Between a motor's terminal box lid and the flat milled seat below it, a seal must keep out coolant spray at up to 100 °C. The lid has a recess 1.6 mm deep round its opening, open toward the inside of the box: centred on the seat, it measures 53.8 × 78.2 mm outside at its mouth and narrows by 10° a side, while the opening in the seat is 45.6 × 70 mm, both with bevelled corners. Four M4 screws outside the recess pull the lid down metal to metal. The seal stays with the lid when a fitter opens it; 12,000 are needed a year.

The lid closes metal to metal, so the recess alone sets the squeeze. A flat ring 2 mm thick is pressed to 1.6 mm, or 20 %, however hard the screws are tightened.

Fluoroelastomer stands coolant and 100 °C. A flat ring needs no mould of its own; it is cut from sheet with a steel-rule die.

The outside is 53 × 77.4 mm, which drops into the narrowed floor of the recess with about 0.1 mm a side. The inside is 46.2 × 70.6 mm, 0.3 mm back from the seat's opening, so the rubber lies wholly on metal. That makes the ring 3.4 mm wide. Rubber hardly changes in volume, and what the squeeze displaces can bulge toward the open inner side.

The ring follows the bevelled corners and so passes inside the screws. No hole pierces it, and the screws need no seals.

The recess widens toward its mouth and leaves the ring play, so it can't hold the ring when the lid is lifted. The ring is therefore glued to the recess's floor before the lid is fitted, with a thin film of an adhesive that bonds fluoroelastomer and stands coolant and 100 °C.

CAD program (CadQuery, mm):

```python
"""Box gasket."""

import cadquery as cq

HOOD = (25.4, 37.6)
HOOD_BEVEL = 8.7
LID_WALL = 2.6
GASKET_W = 3.4
GASKET_T = 2


def mirrored(half):
    return [*half, *[(-x, y) for x, y in reversed(half)]]


def octagon(inset):
    """Corners of the hood's plan, drawn in by inset."""
    x, y = HOOD[0] - inset, HOOD[1] - inset
    bevel = HOOD_BEVEL - inset * (2 - 2 ** 0.5)
    return mirrored([(x - bevel, -y), (x, bevel - y), (x, y - bevel), (x - bevel, y)])


def make_box_gasket():
    opening = (
        cq.Workplane("XY")
        .polyline(octagon(LID_WALL - 0.3)).close()
        .extrude(GASKET_T)
        .edges("|Z").fillet(1)
    )
    return (
        cq.Workplane("XY")
        .polyline(octagon(LID_WALL - GASKET_W - 0.3)).close()
        .extrude(GASKET_T)
        .edges("|Z").fillet(4)
        .cut(opening)
    )


result = make_box_gasket()
```
